In a six-cell battery this part joins one cell's five positive lugs and links them to the next cell through a plastic wall. Coordinates in mm: x and y from the cell's centre, z from the battery's underside.

- Lugs: zinc, at x 0, ±8.31 and ±16.62, each 2.9 thick, from y -66 to -80, tops at z 245.5.
- Mats end at z 240 and side wedges at 241.8.
- The cell is 48.3 wide at z 242.
- Cross wall: its face is at y -89.77 at z 242 and leans outward by 0.5°. A 10 mm hole at x 0, z 253.5 takes the weld, half filled from each side.
- The lid has a 20 mm wide recess above the weld, with its ceiling at z 262.
- 95 A for an hour.
- Sulphuric acid; the foundry cannot pour lead.
- Four a battery, 200,000 a year.

The strap is cast straight on the lugs, which makes five joints in one pour. It is a bar 47.6 x 24 x 5 mm with 2° of draft. Its underside at z 242 clears mats and wedges, and it takes in 3.5 mm of each lug.

A tab 20 mm wide and 5.5 mm thick rises 19 mm beside the wall, ending about 1 mm under the ceiling of the lid's recess. It is cast 0.4 mm off the wall so that the group can be lowered in. Welding then presses it against the wall and half way through the hole, which leaves a dent 1.4 mm deep in its back; the foot stays where it was cast. The weld's 78.5 mm² carries 95 A at 1.2 A/mm².

The metal is zinc, which this foundry can cast. Acid dissolves zinc, so a strap for service must be poured in a lead alloy elsewhere. The lugs, with their grids, and the strap on the far side of the weld must then be lead alloy too, as the acid would dissolve them as well.

CAD program (FreeCAD, mm):

```python
"""Positive strap."""

"""Joins a pole's lugs, and leads to a cross wall"""

import FreeCAD as App
import Part
from FreeCAD import Vector
from math import radians, tan

LENGTH = 551
WIDTH = 110
DRAFT = 0.5
SLOPE = tan(radians(DRAFT))
WALL, SIDE_WALL = 4, 5.5  # floor and ends; the long sides over their ribs, which bear the gas and the squeeze of the mats
PARTITION = 1.6
FLOOR_R = 0.8
RIM_Z = 265
PITCH_X, PITCH_Y = (WIDTH - 2 * SIDE_WALL + PARTITION) / 2, (LENGTH - 2 * WALL + PARTITION) / 3
CELL_W = PITCH_X - PARTITION
WELD_D, WELD_Z = 10, 253.5  # holes for the welds between cells
PLATES = 11
PLATE_H = 230
POSITIVE_T = 2.9
NEGATIVE_T = 1.8
FRAME = 3.5
GRID_DRAFT = 20
LUG_Y, LUG_W, LUG_H = 73, 14, 9.5
STILT_H = 2
PLATE_Z, SHIM_Z = WALL + STILT_H, WALL + FLOOR_R  # the groups stand on the floor
SHIM_EDGE = 0.4
STACK = CELL_W - 2 * ((RIM_Z - SHIM_Z) * SLOPE + SHIM_EDGE)  # plates and squeezed mats, between the parallel faces of two shims
STRAP_Z, STRAP_T, STRAP_COVER, STRAP_W, STRAP_DRAFT = 242, 5, 2.1, 24, 2  # cover: how far the bar reaches beyond the plate stack at each end
STRAP_L = STACK + 2 * STRAP_COVER
TAB_W, TAB_T, TAB_H, TAB_R, TAB_PLAY, DENT_D, DENT_DEPTH = 20, 5.5, 19, 8, 0.4, 8, 1.6
POST_DRAFT = 1
POSITIVE = -1  # the end of a cell, along its y, at which the pole's lugs stand

ORIGIN = Vector(0, 0, 0)
X_AXIS, Y_AXIS, Z_AXIS = Vector(1, 0, 0), Vector(0, 1, 0), Vector(0, 0, 1)


def drafted(size, drop):
    """What a size across the container or a cell comes to so far further down."""
    return size - 2 * drop * SLOPE


def drafted_block(length, width, height, draft):
    """Stands centred on the origin and narrows upwards on all four sides."""
    x, y = length / 2, width / 2
    inset = height * tan(radians(draft))
    wedge = Part.makeWedge(
        -x, 0, -y, inset - y, inset - x,
        x, height, y, y - inset, x - inset,
    )
    return wedge.rotated(ORIGIN, X_AXIS, 90)  # a wedge narrows along y


def lug():
    """Stands on a grid's top bar, near one corner."""
    middle_z = PLATE_Z + PLATE_H + (LUG_H - FRAME / 2) / 2
    half = drafted_block(LUG_H + FRAME / 2, LUG_W, POSITIVE_T / 2, GRID_DRAFT)
    return (
        half.rotated(ORIGIN, Y_AXIS, 90)
        .fuse(half.rotated(ORIGIN, Y_AXIS, -90))
        .translated(Vector(0, POSITIVE * LUG_Y, middle_z))
    )


def plate_places():
    """Where the pole's plates stand in a cell, along x."""
    middle, pitch = PLATES // 2, (STACK - NEGATIVE_T) / (PLATES - 1)
    return [k * pitch for k in range(-middle + 1, middle + 1, 2)]


def tab():
    """Stands at the origin and faces +y. Welding presses it to the wall and half way through the hole."""
    dent = Part.makeCone(
        DENT_D / 2 + 0.5,
        DENT_D / 2 - 0.5,
        DENT_DEPTH,
        Vector(0, -TAB_T, WELD_Z - STRAP_Z),
        Y_AXIS,
    )
    foot = Part.makeBox(TAB_W, 2 * TAB_PLAY, STRAP_T, Vector(-TAB_W / 2, -TAB_PLAY, 0))
    body = drafted_block(TAB_W, TAB_T, TAB_H, POST_DRAFT).translated(Vector(0, -TAB_T / 2, 0))
    top_ends = [
        e for e in body.Edges
        if e.BoundBox.ZMin > TAB_H - 0.01 and e.BoundBox.XLength < 0.01
    ]
    body = body.makeFillet(TAB_R, top_ends)
    body = body.cut(dent).cut(foot)  # its foot stays where it was cast
    return body.rotated(ORIGIN, X_AXIS, -(DRAFT + POST_DRAFT))


strap = drafted_block(STRAP_L, STRAP_W, STRAP_T, STRAP_DRAFT).translated(
    Vector(0, POSITIVE * LUG_Y, STRAP_Z)
)
corners = [e for e in strap.Edges if e.BoundBox.ZLength > 1]
strap = strap.makeFillet(1, corners)

# the metal that fills half of the hole
weld = Part.makeCylinder(WELD_D / 2, PARTITION, Vector(0, PITCH_Y / 2, WELD_Z), Vector(0, -1, 0))

welded_tab = (
    tab()
    .translated(Vector(0, drafted(PITCH_Y - PARTITION, RIM_Z - STRAP_Z) / 2, STRAP_Z))
    .fuse(weld)
    .rotated(ORIGIN, Z_AXIS, 180)
)
strap = strap.fuse(welded_tab)

for x in plate_places():
    strap = strap.cut(lug().translated(Vector(x, 0, 0)))

result = strap.removeSplitter()
Part.show(result)
```
